An upright aerial stalk has to stand on the far end of a nearly level boom on a cargo drone. This part joins them and leads a coaxial cable round the corner.

Take the stalk's axis as datum, with height zero where the boom's axis meets it. The boom is a tube of 14 mm outside and 12 mm inside; it ends 14 mm from the datum and slopes down away from it by 5 degrees. The stalk has a shoulder 18 mm across, which rests 14 mm up, and below it a spigot 12.9 mm across and 11 mm long. The cable is 2.5 mm thick and should not be kinked.

Someone may knock the stalk's top, 95 mm above its shoulder, with 20 N. Propellers turn close by, so keep within 15 mm of the stalk's axis on the sides away from the boom. It lives in sun and rain. Quantity: 60 a year.

Two round sockets at 95 degrees with a cable way between them would be awkward to machine and are easy to print. ASA takes the sun, and at 60 a year no mould would pay.

The body is a block 20 mm wide, 25 mm high and 38 mm long with 2 mm edges, printed solid with the boom's socket upward, so that this socket comes out round without supports. The knock then works across the layers. The weakest runs through the middle of the stalk's socket, where two walls of 3.45 mm stand on an 8 mm floor: 20 x 110 = 2,200 N mm over about 900 mm³ is 2.4 MPa, little enough for a printed bond.

The boom's socket is 14.2 mm and the stalk's 13.1 mm, both 0.2 mm over their tubes for glue. The stalk's socket is 17 mm deep for an 11 mm spigot; the 6 mm below gives the cable room to turn into the 7 mm way. Walls beside the boom are 2.9 mm. Because the boom slopes, the wall beneath it thins to 1.4 mm at the mouth; the glued tube backs it there.

CAD program (build123d, mm):

```python
"""Outer elbow."""

from build123d import *

VENT_D = 7
LINER_D = VENT_D
OUTER_BOOM_D = 14
BOOM_RISE = 5
BOOM_GRIP = 14
ELBOW_WALL, ELBOW_H, ELBOW_EDGE, ELBOW_TOP, ELBOW_REACH, ELBOW_SEAT, ELBOW_DEPTH, ELBOW_PLAY = 3, 25, 2, 14, 14, 13.1, 17, 0.2


def drill(places, d, depth, above=0):
    with Locations(*(p * Pos(0, 0, above) for p in places)):
        Cylinder(d / 2, depth + above, align=(Align.CENTER, Align.CENTER, Align.MAX), mode=Mode.SUBTRACT)


ELBOW_SOCKET = Rot(-90 - BOOM_RISE, 0, 0) * Pos(0, 0, ELBOW_REACH)
d = OUTER_BOOM_D

width = d + 2 * ELBOW_WALL
with BuildPart() as part:
    with BuildSketch(Plane.XZ.offset(width / 2)):
        with Locations((0, ELBOW_TOP - ELBOW_H / 2)):
            RectangleRounded(width, ELBOW_H, ELBOW_EDGE)
    extrude(amount=-width / 2 - ELBOW_REACH - BOOM_GRIP)
    drill([Pos(0, 0, ELBOW_TOP)], ELBOW_SEAT, ELBOW_DEPTH)
    drill([ELBOW_SOCKET], d + ELBOW_PLAY, 0, above=BOOM_GRIP + 2)
    drill([ELBOW_SOCKET], LINER_D, ELBOW_REACH)

result = part.part
```
